- Job: cover the screw recesses in a robot wrist's side face, so that motor leads running close over it cannot catch or chafe in them.
- Datum: the wrist's tilt axis, with x toward the tool and heights from the side face.
- The face is round, 95 mm in radius, with a flat at x = -94 and a wall at x = 75.
- Twelve recesses, 17 mm across, lie on a 120 mm circle and reach x = 60.5 at most.
- Four tapped M6 holes at x = ±37.6, y = ±70.6.
- A bracket's flat foot is clamped on top by the two screws at y = -70.6.
- The nearest lead passes 5.75 mm above the face, and a motor 8.25 mm above it.
- Splashed coolant and weld spatter; no load but the screws' clamping.
- 400 a year.

The guard has to be flat, thin and stiff enough to be clamped under a bracket. Mild steel sheet of 3 mm does that and leaves 2.75 mm under the nearest lead. It is laser-cut, its edges are broken because cables run beside it, and it is painted against the coolant.

The outline is a 186 mm disc, which stays 2 mm inside the round face and 1 mm inside the flat at the back. Toward the tool it is cut straight at x = 68. That covers the last recess, which ends at 60.5, and stays 7 mm off the wall. The two corners left by the cut are rounded to 8 mm.

Four 6.6 mm holes take the M6 screws, with 9.7 mm of sheet outside each. There are no bends, so the bracket's foot lies flat.

CAD program (CadQuery, mm):

```python
"""Lead guard."""

import math
import cadquery as cq

CLEARANCE = {3: 3.4, 4: 4.5, 5: 5.5, 6: 6.6, 8: 9, 10: 11, 12: 13.5, 16: 17.5, 20: 22}


def polar(r, angle):
    return r * math.cos(math.radians(angle)), r * math.sin(math.radians(angle))


def corners(x, y):
    return (x, y), (-x, y), (-x, -y), (x, -y)


SHEET = 3
GUARD_R = 93
GUARD_SPOT = polar(80, 62)  # one of its four screws

blank = (
    cq.Workplane("XY")
    .circle(GUARD_R)
    .extrude(SHEET)
    .intersect(cq.Workplane("XY").center(-32, 0).rect(200, 200).extrude(SHEET))
    .edges("|Z")
    .edges(">X")
    .fillet(8)
)

result = (
    blank.faces(">Z")
    .workplane(origin=(0, 0, SHEET))
    .pushPoints(corners(*GUARD_SPOT))
    .hole(CLEARANCE[6])
)
```
